- Fixed axle of a robot's hub motor: the wheel turns round it, and the motor's cables pass through it.
- Datum: middle of the tyre; z outboard.
- Held in a 16 mm bore from z -66 to -26. A clamp plate below must stop it turning and locate it endways.
- Cover bearing 6903 (17 × 30 × 7): z -16 to -9, held both ways on the axle. A circlip in the cover reaches in to 21.8 mm across, from z -9 to -7.7.
- Lip seal 17 × 28 × 4 in the cover: z -22.2 to -18.2, its lip running on the axle.
- Stator: 20 mm bore, pressed on from z 5 to 17.
- Outer bearing 6001 (12 × 28 × 8): z 20 to 28, floating, with a wave washer in 1 mm of room inboard of it. The wheel's cap is at z 29.5.
- Cables of 4 and 2.5 mm enter at the inner end and leave between cover bearing and stator, through a PTFE bush (7.4 × 8 × 7) pressed into the axle.
- Load: 320 N at the tyre; 12 N m.
- 1,200 a year.

The bearings and the stator go on from the two ends, so the diameters step down both ways from a 22 mm middle. It's turned from C45, with the seats ground. The axle stands still, so the bearings may slide on; only the stator's seat, 20.05 mm, is tight.

The cover bearing sits between a 20 mm shoulder, which clears the cover's circlip, and a circlip groove. Inboard of the groove the 17 mm diameter goes on to z -24, ground too, for the seal's lip. The outer seat ends in a step at z 19 for the wave washer.

A 9 mm bore takes both cables, 6.5 mm side by side, and an 8 mm cross hole lets them out. A milled flat, 6.5 mm from centre, takes the torque. It ends at z -26, where the clamp plate butts against it.

The weakest loaded section is there, with bore and flat: 320 N × 26 mm / 320 mm³ = 26 MPa in bending. At 12 N m the tyre, 70 mm in radius, also thrusts with 171 N, which makes 363 N in all and 29 MPa. The torque itself adds 12,000 N mm / (2 × 120 mm² × 2 mm) = 25 MPa of shear in the 2 mm wall between flat and bore. Together that's about 52 MPa, still far below yield.

The part in CadQuery (millimetres):

```python
"""Axle."""

import cadquery as cq

AXLE_D, AXLE_END, AXLE_FLAT, AXLE_BORE = 16, -68, 6.5, 9
STATOR_SEAT_D, STATOR_SEAT_Z, LEAD_HOLE_Z = 20, (5, 17), -0.5
INNER_BEARING_Z, OUTER_BEARING_Z = (-16, -9), 20  # a 6903 in the cover locates the wheel, a 6001 in the rim floats


def turned(points):
    """Revolves a profile of (r, z) about the z axis."""
    return cq.Workplane("XZ").polyline(points).close().revolve(360, (0, 0), (0, 1))


FLAT_END, END_PLAY = -26, 1  # the clamp plate butts on the end of the flat; a wave washer lies in the play, and preloads the bearings
ABUTMENT = (20, INNER_BEARING_Z[1], INNER_BEARING_Z[1] + 2.5)  # the shoulder of the cover bearing's inner ring
AXLE_STEPS = [(AXLE_D - 0.02, AXLE_END, -24), (16.99, -24, ABUTMENT[1]), (22, ABUTMENT[2], STATOR_SEAT_Z[0]),
              (STATOR_SEAT_D + 0.05, *STATOR_SEAT_Z), (16, STATOR_SEAT_Z[1], OUTER_BEARING_Z - END_PLAY), (11.99, OUTER_BEARING_Z - END_PLAY, OUTER_BEARING_Z + 8)]  # diameter, from, to
AXLE_GROOVE = (16.2, INNER_BEARING_Z[0] - 1.1, INNER_BEARING_Z[0])  # for a circlip DIN 471, 17 x 1
AXLE_BORE_END, LEAD_HOLE_D = 4, 8


def axle_profile():
    """The axle's steps from its inner end, with a lead-in on each that something is pushed over."""
    points, widest = [], max(d for d, _, _ in AXLE_STEPS)
    for k, (d, z0, z1) in enumerate(AXLE_STEPS):
        inboard = k < [s[0] for s in AXLE_STEPS].index(widest)
        if d == widest:
            points += [(ABUTMENT[0] / 2, z) for z in ABUTMENT[1:]] + [(d / 2, z0), (d / 2, z1)]
        elif inboard:
            points += [(d / 2 - 0.5, z0)] * (k == 0) + [(d / 2, z0 + 1), (d / 2, z1)]
        else:
            points += [(d / 2, z0), (d / 2, z1 - 1), (d / 2 - 0.5, z1)]
    return points


def groove(d, z0, z1, mouth_d):
    """A turned groove with its floor at d, open as far as mouth_d."""
    return turned([(d / 2, z0), (mouth_d / 2, z0), (mouth_d / 2, z1), (d / 2, z1)])


profile = axle_profile()
bore = turned([(0, AXLE_END), (AXLE_BORE / 2, AXLE_END), (AXLE_BORE / 2, AXLE_BORE_END), (0, AXLE_BORE_END + 0.3 * AXLE_BORE)])
flat = cq.Workplane(origin=(-10, -10, AXLE_END)).box(20, 10 - AXLE_FLAT, FLAT_END - AXLE_END, centered=False)
lead_hole = cq.Workplane("XZ", origin=(0, 0, LEAD_HOLE_Z)).circle(LEAD_HOLE_D / 2).extrude(12)

result = (
    turned([(0, AXLE_END), *profile, (0, profile[-1][1])])
    .cut(bore)
    .cut(groove(*AXLE_GROOVE, ABUTMENT[0]))
    .cut(flat)
    .cut(lead_hole)
)
```
